- Lets a fingertip work a tiny slide switch inside a closed cover.
- Datum: middle of the switch lever's tip; the lever points to -y and travels 1.5 mm along x.
- Lever: 1.3 wide, 0.8 high, 1.55 long; the switch body starts at y = 1.55.
- Cover: inner face at y = -0.77, outer at y = -2.27; slot 4.2 x 2.5 mm, centred on the travel.
- Circuit board: edge at y = 0.8, top at z = -0.7.
- Assembly: the knob sits in the cover first, held by its tip at the same end of the slot as the lever, then comes straight down over the lever. It can't be glued or screwed.
- Light finger force, dry rooms, 50,000 a year.

Since the knob arrives with the cover, its grip on the lever must be open below. A fork 1.5 mm wide leaves 0.1 mm a side, and its mouth flares by 0.6 mm a side to find the lever. That forgives 0.7 mm either way, but not the 1.65 mm of a knob left at the wrong end of its slot, which would come down on the lever.

A 6.4 x 3.4 mm flange behind the wall keeps the knob captive. At either end of the travel it still reaches 2.45 mm from the slot's middle, past the slot's 2.1, so the opening stays covered. It ends at y = 1.3, short of the switch body, and is notched underneath to clear the board's edge by 0.15 mm.

The part under the finger is 2.4 x 2.2 mm and stands about 0.6 mm proud: enough to push, little to catch. Its outer edges are chamfered 0.15 mm.

ABS is ample for the force. The knob is injection moulded, parted on the front of the flange and gated at the flange's end, behind the wall.

The model, in CadQuery:

```python
"""Switch knob. Rides in the shell's slot, its flange between the wall and the charging board's edge; the fork comes down over the
switch's lever with the shell. Origin: the middle of the lever's tip; it points to -y."""

import cadquery as cq

PLAY = 0.1  # a side, between mouldings
LEAD_IN = 0.3
BOARD_T = 0.8
LOWER_Z = 28
LOWER_TOP = LOWER_Z + BOARD_T
LOWER_X = (-14, 8.6)
SMALL_R = 0.5  # corners of notches and small mouldings
SWITCH_AT, SWITCH_SIZE, SWITCH_FRONT, SWITCH_TRAVEL = (-11.65, -7.4), (6.7, 2.6, 1.4), 1.6, 1.5
LEVER = (1.3, 1.55, 0.8)  # along the travel, outward, high
KNOB, KNOB_FLANGE = (2.4, 2.2, 2.2), (6.4, 2, 3.4)  # the same; the knob stands 0.6 proud of the shell
KNOB_GAP, KNOB_REACH = 0.15, 0.7  # round it in its slot; from the lever's tip to its shoulder
LEVER_TIP = (SWITCH_AT[0] - SWITCH_FRONT - LEVER[1], SWITCH_AT[1] + SWITCH_TRAVEL / 2)  # switched on
LEVER_Z = LOWER_TOP + SWITCH_SIZE[2] / 2


def middle(span):
    return (span[0] + span[1]) / 2


def length(span):
    return span[1] - span[0]


def about(centre, width):
    return centre - width / 2, centre + width / 2


def block(xs, ys, zs):
    """A box, by its three spans."""
    return cq.Workplane("XY").box(length(xs), length(ys), length(zs)).translate((middle(xs), middle(ys), middle(zs)))


wall, fork, under = cq.Workplane("XZ", origin=(0, -KNOB_REACH, 0)), LEVER[0] / 2 + PLAY, -KNOB_FLANGE[2] / 2
knob = (
    wall.rect(KNOB[0], KNOB[2])
    .extrude(KNOB[1])
    .edges("|Y")
    .fillet(SMALL_R)
    .faces("<Y")
    .edges()
    .chamfer(LEAD_IN / 2)
)

side = [(fork + 2 * LEAD_IN, under), (fork, under + 2 * LEAD_IN), (fork, LEVER[2] / 2 + PLAY)]
notch = wall.polyline([*side, *[(-x, z) for x, z in reversed(side)]]).close().extrude(-KNOB_FLANGE[1])
flange = (
    wall.rect(KNOB_FLANGE[0], KNOB_FLANGE[2])
    .extrude(-KNOB_FLANGE[1])
    .edges("|Y")
    .fillet(SMALL_R)
    .cut(notch)
)

board_edge, board_top = LOWER_X[0] - LEVER_TIP[0], LOWER_TOP - LEVER_Z
board = block(about(0, KNOB_FLANGE[0]), (board_edge - KNOB_GAP, KNOB_FLANGE[1]), (under, board_top + KNOB_GAP))

result = knob.union(flange).cut(board)
```
